Under a drone's chin this bracket hangs a 5 g camera that tilts 90° down. Take the tilt axis and the craft's middle as datum. The chin's flat underside is 13.0 mm above the axis and 1.2 mm thick. Two 1.4 mm screws, 4 mm long, come down through it 14.15 mm to each side, right above the axis. Two 1.7 mm screws pass up 11.5 mm behind the axis, 13.8 mm to each side. The chin also has 1.7 mm locating holes 5 mm behind, 13.2 mm to each side. The camera is 20.2 mm wide, its back sweeps a 12.1 mm radius, and its 7 mm thrust rings end 13.1 mm to each side. It turns on the 5.0 mm stems of two drums, which come in from outside; each drum leaves a gap 8.4 mm wide, out to 15.3 mm, and is held by a 1.4 mm screw 4 mm above the axis. The servo reacts up to 20 mN m there. We need 60,000 a year.

The camera must swing between two supports that stay in line, so both cheeks grow from one plate. Black ABS is enough: 20 mN m over 4 mm puts only 5 N on a drum's screw.

The plate is a 1.2 mm U, open to the front and 22.4 mm wide inside, 1.1 mm clear of the camera on each side. Its rear bar begins 7 mm behind the axis. The bar's lower edge is then 13.7 mm from the axis, outside the 12.1 mm sweep.

Each cheek is 8 mm wide, to pass the drum's gap, and about 1.85 mm thick at the axis. Its draft leaves the thrust ring about 0.1 mm of end play. The bores are 5.25 mm for the stems.

Two 1.6 mm pins locate the bracket before it is screwed, and bosses with 3.4 mm deep pilots take the upper screws. The cheeks' holes lie across the pull, so the mould has a slide on each side.

The part in CadQuery (millimetres):

```python
"""Camera bracket. The tilt axis runs along x at y = -83, z = 17; the front is toward -y, and z points up."""

import math
import cadquery as cq

LEFT, RIGHT = 1, -1
SIDES = (LEFT, RIGHT)
WALL = 1.2
BIG_CLEAR = 1.9
SMALL_PILOT, SMALL_BOSS = 1.1, 3.0
NOSE_SCREW = (13.8, -71.5)
CHIN_Z = 30
TILT_Y, TILT_Z = -83, 17
DRUM_STEM_D, DRUM_SCREW = 5, 4
CHEEK_X, CHEEK_D, CHEEK_BORE = (13.1, 15.2), 8, DRUM_STEM_D + 0.25
BRACKET_Y, BRACKET_BAR = (-88.5, -68), -76
BRACKET_INNER, BRACKET_HALF = 11.2, 16.6
BRACKET_PIN, BRACKET_BOSS = (13.2, -78), 3.4
BRACKET_SCREW = (sum(CHEEK_X) / 2, TILT_Y)


def tan(angle):
    return math.tan(math.radians(angle))


def both(point):
    """The point on each side of the craft."""
    return [(side * point[0], point[1]) for side in SIDES]


def make_cheek():
    """The bracket's cheek, round the tilt axis, thinning on its way down."""
    x0, x1 = CHEEK_X
    half, top = CHEEK_D / 2, CHIN_Z - WALL / 2 - TILT_Z
    side = (
        cq.Workplane("YZ", origin=(x0 - 1, TILT_Y, TILT_Z))
        .moveTo(-half, 0)
        .threePointArc((0, -half), (half, 0))
        .lineTo(half + 0.3, top)
        .lineTo(-half - 0.3, top)
        .close()
        .extrude(5)
    )
    low = TILT_Z - 9
    lean = (CHIN_Z - low) * tan(0.55)
    front = (
        cq.Workplane("XZ", origin=(0, TILT_Y, 0))
        .polyline([(x0, CHIN_Z), (x1, CHIN_Z), (x1 - lean, low), (x0 + lean, low)])
        .close()
        .extrude(9, both=True)
    )
    return side.intersect(front)


def make_camera_bracket():
    plate, x1 = CHIN_Z - WALL, CHEEK_X[1]
    half = [
        (BRACKET_INNER, BRACKET_BAR),
        (BRACKET_INNER, BRACKET_Y[0]),
        (x1 + 0.6, BRACKET_Y[0]),
        (x1 + 0.6, BRACKET_BAR - 2),
        (BRACKET_HALF, BRACKET_BAR),
        (BRACKET_HALF, BRACKET_Y[1]),
    ]
    frame = (
        cq.Workplane("XY", origin=(0, 0, plate))
        .polyline(half + [(-x, y) for x, y in reversed(half)])
        .close()
        .extrude(WALL)
        .edges("|Z")
        .fillet(1)
    )
    nose_holes = (
        cq.Workplane("XY", origin=(0, 0, plate - 1))
        .pushPoints(both(NOSE_SCREW))
        .circle(BIG_CLEAR / 2)
        .extrude(WALL + 2)
    )
    pins = (
        cq.Workplane("XY", origin=(0, 0, CHIN_Z))
        .pushPoints(both(BRACKET_PIN))
        .circle(1.6 / 2)
        .extrude(WALL, taper=3)
    )
    boss_tip = CHIN_Z - BRACKET_BOSS - 1
    bosses = (
        cq.Workplane("XY", origin=(0, 0, boss_tip))
        .pushPoints(both(BRACKET_SCREW))
        .circle(SMALL_BOSS / 2)
        .extrude(plate - boss_tip, taper=-0.8)
    )
    tilt_holes = (
        cq.Workplane("YZ", origin=(-20, TILT_Y, TILT_Z))
        .circle(CHEEK_BORE / 2)
        .moveTo(0, DRUM_SCREW)
        .circle(SMALL_PILOT / 2)
        .extrude(40)
    )
    screw_pilots = (
        cq.Workplane("XY", origin=(0, 0, CHIN_Z - BRACKET_BOSS))
        .pushPoints(both(BRACKET_SCREW))
        .circle(SMALL_PILOT / 2)
        .extrude(BRACKET_BOSS)
    )
    cheek = make_cheek()
    return (
        frame.cut(nose_holes)
        .union(cheek)
        .union(cheek.mirror("YZ"))
        .union(pins)
        .union(bosses)
        .cut(tilt_holes)
        .cut(screw_pilots)
    )


result = make_camera_bracket()
```
